The front of a medical cart's cabinet is closed by four bonded shells, and this is the lower left one. From the cabinet's front, its centre plane and the floor: the neighbours meet it at the centre plane and at 434 mm height, and a base cover ends below it at 157 mm. A 2 mm side panel, outer face 210 mm out, begins 128.5 mm back. Behind the panel a frame channel has its face 205 mm out, with M4 threads 156 mm back at heights of 211 and 368 mm; a frame post inside reaches 198 mm out and starts 106 mm back. A handle on the shells above is pulled forward with 250 N, which eight such threads share. The outside is wiped with disinfectant. Two a year are needed.

With two a year this is a printed part: laser-sintered PA12, 3 mm thick, filled and painted, with a 50 mm front corner.

The channel's face lies 3 mm behind the side panel. I fill that gap with a 3 mm tongue that reaches back from the shell to 171 mm, so the panel's own screws clamp the shell too and no extra fixings show. If eight screws share the pull evenly, each passes 31 N into the tongue, or 2.6 MPa on a 4 mm screw. The holes are 5 mm, which lets the shell float to suit a welded frame.

A butt joint between 3 mm walls would be a weak bond. Flanges 10 mm deep therefore run along the centre seam and, as far as 89 mm back, the top seam. Behind that, beside the frame post, the 3 mm wall and the tongue only butt against the shell above; there the channel, to which both shells are screwed, keeps them in line. The lower edge is plain and starts at 157.5 mm, a 0.5 mm gap above the base cover.

The part in build123d (millimetres):

```python
"""Lower left shell."""

from functools import cache
from build123d import *

HALF_WIDTH, DEPTH, CORNER, SHELL, PANEL = 210, 425, 50, 3, 2
GAP, COVER_HOLE = .5, 5  # covers float on their M4 screws, which takes up the welded frame's error
DECK_Z = 157
SEAM_Z = 434
TOP_Z = 725
HOOD_Z = 786
HOOD_HALF, HOOD_DEPTH, HOOD_CORNER, HOOD_EDGE, TOP_EDGE = 192, 104, 60, 40, 12
SHELL_DEPTH, RIB_DEPTH, TONGUE = 128, 10, (118, 171)
PANEL_ROWS = [211 + 157 * row for row in range(4)]
HANDLE_Z = 718
HANDLE_SCREW = 79
HANDLE_RIB = (20, 14)  # depth and height, inside the shell
TUBE = 35
POST_X = 180.5
FRONT_Y = 123.5
REAR_Y = 375.5
OUTER_X = POST_X + TUBE / 2
CHANNEL = 30
CHANNEL_END = 25
CHANNEL_YS = (FRONT_Y + (TUBE + CHANNEL) / 2, REAR_Y + (TUBE + CHANNEL) / 2)


def outline(points):
    """A face through the points. A third number rounds that corner."""
    with BuildSketch() as sketch:
        Polygon(*[p[:2] for p in points], align=None)
        for p in points:
            if len(p) > 2 and p[2]:
                fillet(sketch.vertices().sort_by_distance((p[0], p[1], 0))[0], p[2])
    return sketch.sketch


def box(x0, x1, y0, y1, radius=0):
    return outline([(x0, y0, radius), (x1, y0, radius), (x1, y1, radius), (x0, y1, radius)])


def pad(sketch, start, end, plane=Plane.XY, mode=Mode.ADD):
    extrude(plane.offset(start) * sketch, end - start, dir=plane.z_dir, mode=mode)


def cut(sketch, start, end, plane=Plane.XY):
    pad(sketch, start, end, plane, Mode.SUBTRACT)


def plain(d, depth, lead=0):
    return [(d / 2 + lead, 0), (d / 2, lead), (d / 2, depth), (0, depth)] if lead else [(d / 2, 0), (d / 2, depth), (0, depth)]


def holes(shape, spots, level, way=-1, plane=Plane.XY):
    """Holes of one shape (radius, depth) that enter at a level of the plane and run along way."""
    tool = Solid.revolve(Face(Wire.make_polygon([(0, 0, 0), *[(r, 0, way * depth) for r, depth in shape]])), 360, Axis.Z)
    add([plane.location * Pos(x, y, level) * tool for x, y in spots], mode=Mode.SUBTRACT)


ACROSS = Plane.YZ  # sketch y and z; levels are x
FRONT = Plane.XZ  # sketch x and z; levels are -y
ROWS_MIDDLE = sum(PANEL_ROWS) / len(PANEL_ROWS)
CHANNEL_HALF = PANEL_ROWS[-1] - ROWS_MIDDLE + CHANNEL_END


def cabinet_plan(inset, half=HALF_WIDTH, corner=CORNER, back=DEPTH):
    return outline([(inset - half, back), (inset - half, inset, corner - inset), (half - inset, inset, corner - inset), (half - inset, back)])


@cache
def front_body(inset):
    """The front of the cabinet with its hood, less inset all round but for the cabinet's underside and back, where the shell stays open."""
    with BuildPart() as hood:
        pad(cabinet_plan(inset, HOOD_HALF, HOOD_CORNER, HOOD_DEPTH - inset), TOP_Z - 40, HOOD_Z - inset)
        fillet([e for e in hood.faces().sort_by(Axis.Z)[-1].edges() if e.center().Y < HOOD_DEPTH - inset - 1], HOOD_EDGE - inset)
    with BuildPart() as part:
        pad(cabinet_plan(inset, back=SHELL_DEPTH), DECK_Z, TOP_Z - inset)
        fillet([e for e in part.faces().sort_by(Axis.Z)[-1].edges() if e.center().Y < SHELL_DEPTH - 1], TOP_EDGE - inset)
        add(hood.part)
    return part.part


side = -1
z0 = DECK_Z + GAP
z1 = SEAM_Z

seat = HALF_WIDTH - PANEL
with BuildPart() as ribs:
    add(front_body(0))
    add(front_body(RIB_DEPTH), mode=Mode.SUBTRACT)
    pad(box(0, HALF_WIDTH + 1, -1, HOOD_DEPTH - 15), z0, z1, mode=Mode.INTERSECT)
    cut(box(SHELL, HALF_WIDTH + 1, -1, DEPTH), z0 - 1, SEAM_Z - SHELL)
    cut(box(SHELL, HALF_WIDTH + 1, -1, DEPTH), SEAM_Z + SHELL, z1 + 1)
with BuildPart() as part:
    add(front_body(0))
    add(front_body(SHELL), mode=Mode.SUBTRACT)
    pad(box(0, HALF_WIDTH + 1, -1, DEPTH), z0, z1, mode=Mode.INTERSECT)
    add(ribs.part)
    if z1 > HANDLE_Z:
        with BuildPart():
            add(front_body(0))
            pad(box(0, HALF_WIDTH, -1, HANDLE_RIB[0]), HANDLE_Z - HANDLE_RIB[1] / 2, HANDLE_Z + HANDLE_RIB[1] / 2, mode=Mode.INTERSECT)
    cut(box(-1, OUTER_X + 1, HOOD_DEPTH, DEPTH), TOP_Z - 10, TOP_Z + 1)
    pad(box(seat - SHELL, seat, *TONGUE), max(z0, ROWS_MIDDLE - CHANNEL_HALF), min(z1, ROWS_MIDDLE + CHANNEL_HALF))
    holes(plain(COVER_HOLE, SHELL), [(CHANNEL_YS[0], z) for z in PANEL_ROWS], seat, plane=ACROSS)
    holes(plain(5.3, HANDLE_RIB[0]), [(HANDLE_SCREW, HANDLE_Z)], 0, plane=FRONT)
    if side < 0:
        mirror(about=Plane.YZ, mode=Mode.REPLACE)

result = part.part
```
